To clamp a motor rotor endwise, a guided air cylinder pushes a rotating centre against its shaft. This piece holds the centre's two ball bearings, 8 x 22 x 7 mm each and set side by side, on the cylinder's front plate.

The plate measures 91 x 38 mm and has M6 threads 39 mm to either side and 13 mm above and below the axis. With the cylinder drawn back, the shaft's end is 31 mm from the plate, and the centre stands 10 mm out of its bearings. The next cylinder is 120 mm to the side, and the table 41 mm below the axis. The push is 245 N, or 344 N at the highest air pressure, at 150 rpm. Sixty are needed a year.

Of the 31 mm to the shaft, the centre takes 10. I make the block 18 mm thick, which leaves a gap of 3 mm for a rotor to pass.

Two bearings need a seat 14 mm deep. It is bored from the front to 21.99 mm, so the outer rings sit tight. Behind it 4 mm of metal remain with an 18 mm hole, and this shoulder takes the push: 344 N on a ring of 125 mm² is under 3 N/mm². The hole also gives access to press the bearings out.

The outline is 93 x 40 mm, just over the cylinder's plate. It stays 21 mm above the table and 27 mm from the next block. Four 6.6 mm holes take the M6 screws. Aluminium is strong enough at these stresses and keeps the moving mass low; the block is milled.

The part in CadQuery (millimetres):

```python
"""Centre block. Holds the rotating centre's two bearings on the cylinder's plate. z = 0 is its front, toward the rotor; the plate lies at z = -18."""

import cadquery as cq

CLEARANCE = {3: 3.4, 4: 4.5, 5: 5.5, 6: 6.6, 8: 9, 10: 11}
LEAD_IN = 0.5
CENTRE_BLOCK_T = 18
GUIDED = {12: (58, 26, 29, 8, 20.5, 11.5, (24, 7), 4), 16: (64, 30, 33, 10, 23, 12, (27, 8), 4), 20: (83, 36, 37, 12, 27, 14, (35, 9), 5),
          25: (93, 42, 38, 16, 32, 17, (39, 13), 6)}
IDLER_BEARING = (8, 12.5, 22, 7)

PLUNGER_SHANK = 2 * IDLER_BEARING[3]
IDLER_BORE = IDLER_BEARING[2] - 0.01  # M7: the outer rings sit tight

x, y = GUIDED[25][6]

holder = (
    cq.Workplane("XY")
    .rect(GUIDED[25][0], GUIDED[25][1] - 2)
    .extrude(-CENTRE_BLOCK_T)
    .edges("|Z")
    .fillet(4)
    .faces(">Z")
    .workplane()
    .cboreHole(18, IDLER_BORE, PLUNGER_SHANK)
    .faces(">Z")
    .edges(cq.selectors.RadiusNthSelector(-1))
    .chamfer(LEAD_IN)
    .faces(">Z")
    .workplane(origin=(0, 0, 0))
    .rarray(2 * x, 2 * y, 2, 2)
    .hole(CLEARANCE[6])
)

result = holder
```
